Cabinets on top of a robot plug into sockets behind a 78 x 38 mm opening in its cover, and this piece holds them. From the opening's middle and the cover's top, two round chassis sockets stand side by side, each for a 24 mm hole with two M3 screws at ±9.5 and ±12 mm on a diagonal; their flanges are 26 x 31 mm. A 6.35 mm antenna socket sits beside them. All three are fitted from below, rise up to 12 mm above their seats, and must not stand above the cover. A steel rail has its near face 22.5 mm ahead; M4 screws come out of it at ±25 mm across, 21 mm down. A steel block is welded to the rail's left end: its side is 44 mm left of the opening's middle, and it stands 2.5 mm out from the rail's near face. A plug is pushed in with up to 100 N. The robots work indoors, 600 a year.

The sockets' seats must lie 12 mm below the cover's top. A 2 mm plate over them then has its upper face 10 mm down, and nothing stands proud under a cabinet.

An angle in laser-cut S235, with one bend, reaches from the rail under the opening. The plate is 86 mm long, 4 mm more than the opening at each end, so no gap shows from above. The flange hangs down 20 mm along the rail and has M4 clinch nuts for its two screws. At the plate's full length its left end would stop 1 mm from the block on the rail, where the weld takes about 3 mm, so the flange would ride on the weld by some 2 mm. Flange and bend are therefore cut back 5 mm at that end, which leaves 3 mm to the weld. The notch lies under the cover, just outside the opening's rounded corner; seen at a slant, it shows there as a small gap.

A push of 100 N at the sockets acts about 20 mm from the bend, which is 81 mm long: 2,050 N mm on a section modulus of 54 mm³ is 38 MPa. The two 24 mm holes are 28 mm apart, which leaves 2 mm between the sockets' flanges, and the antenna has a 6.8 mm hole. Powder coat keeps the visible face black. At 0.06 to 0.1 mm a side it also narrows the antenna's hole, to 6.6 to 6.68 mm, which lets the 6.35 mm thread through; a 6.5 mm hole would shrink to 6.3 to 6.38 mm, too tight for it.

CAD program (FreeCAD, mm):

```python
"""Stop panel. The origin is under the opening's middle, on the plate's upper face, 10 mm below the cover's top (PLATFORM_Z); +X is left, and the rail lies toward -Y."""

import math

import FreeCAD as App
import Part
from FreeCAD import Vector

HEIGHT = 352
PLATFORM_Z = HEIGHT - 1
MOUNT_X = 205
MOUNT_Y = 312
PANEL_OPENINGS = [(146, -277, 78, 38), (169, -135, 38, 66)]  # x, y, width, length
SHEET = 2
TUBE = 25
SOCKET_H, LATCH_H = 6, 6
PANEL_Z = PLATFORM_Z - SOCKET_H - LATCH_H + SHEET  # the latches and the antenna's thread end level with the platform, under the load
PANEL_SCREW_Z, PANEL_SCREW_PITCH = PANEL_Z - 11, 50
PANEL_FLANGE = 20
PANEL_CUTBACK = 5  # of flange and bend at the left end, clear of the weld between rail and block
D_HOLE, D_SCREW, D_PITCH, ANTENNA_X = 24, (9.5, 12), 28, -30  # D-size chassis sockets; RP-SMA
CLEAR = {3: 3.4, 4: 4.5, 5: 5.5, 6: 6.6, 8: 9}
CLINCH = {3: (4.2, 6.3, 1.5), 4: (5.4, 7.9, 2), 5: (6.4, 8.7, 2), 6: (8.7, 11, 4)}  # shank, body, height


def bent(front, reach, flange, t, x):
    """The section at x of a sheet with a flange down at -reach, bent at an inner radius of one thickness."""
    y, z = -reach + 2 * t, -2 * t  # the bend's centre
    c = math.sqrt(0.5)
    p = [
        Vector(x, front, 0),
        Vector(x, y, 0),
        Vector(x, -reach, z),
        Vector(x, -reach, -flange),
        Vector(x, -reach + t, -flange),
        Vector(x, -reach + t, z),
        Vector(x, y, -t),
        Vector(x, front, -t),
    ]
    outer = Part.Arc(p[1], Vector(x, y - 2 * t * c, z + 2 * t * c), p[2])
    inner = Part.Arc(p[5], Vector(x, y - t * c, z + t * c), p[6])
    edges = [
        Part.makeLine(p[0], p[1]),
        outer.toShape(),
        Part.makeLine(p[2], p[3]),
        Part.makeLine(p[3], p[4]),
        Part.makeLine(p[4], p[5]),
        inner.toShape(),
        Part.makeLine(p[6], p[7]),
        Part.makeLine(p[7], p[0]),
    ]
    return Part.Face(Part.Wire(edges))


def circles(*groups):
    """A sketch of holes: (diameter, centres) for each size."""
    return Part.makeCompound([
        Part.Face(Part.Wire(Part.makeCircle(diameter / 2, Vector(u, v, 0))))
        for diameter, centres in groups
        for u, v in centres
    ])


PANEL_REACH = (MOUNT_Y - TUBE / 2 + PANEL_OPENINGS[0][1], MOUNT_X - TUBE / 2 - PANEL_OPENINGS[1][0])
PANEL_SOCKETS = ((22 - D_PITCH, 22), (-D_PITCH / 2, D_PITCH / 2))
PANEL_SCREWS = [(s * PANEL_SCREW_PITCH / 2, PANEL_SCREW_Z - PANEL_Z) for s in (1, -1)]


def socket_screws(x):
    return [(x + s * D_SCREW[0], -s * D_SCREW[1]) for s in (1, -1)]


k = 0
more = [(6.8, [(ANTENNA_X, 0)])]  # leaves room for powder coat round the 6.35 thread

length = max(PANEL_OPENINGS[k][2:]) + 8
plate = bent(24, PANEL_REACH[k], PANEL_FLANGE, SHEET, -length / 2).extrude(Vector(length, 0, 0))

holes = circles((D_HOLE, [(x, 0) for x in PANEL_SOCKETS[k]]), (CLEAR[3], [p for x in PANEL_SOCKETS[k] for p in socket_screws(x)]), *more)
plate = plate.cut(holes.extrude(Vector(0, 0, -SHEET)).Solids)

screws = circles((CLINCH[4][0], PANEL_SCREWS))
screws.rotate(Vector(0, 0, 0), Vector(1, 0, 0), 90)
plate = plate.cut(screws.extrude(Vector(0, -PANEL_REACH[k], 0)).Solids)

# the notch ends where the bend runs out into the plate
notch = Part.makeBox(
    2 * PANEL_CUTBACK, 4 * SHEET, 3 * PANEL_FLANGE,
    Vector(length / 2 - PANEL_CUTBACK, -PANEL_REACH[k] - 2 * SHEET, -1.5 * PANEL_FLANGE),
)
plate = plate.cut(notch)

result = plate.removeSplitter()
Part.show(result)
```
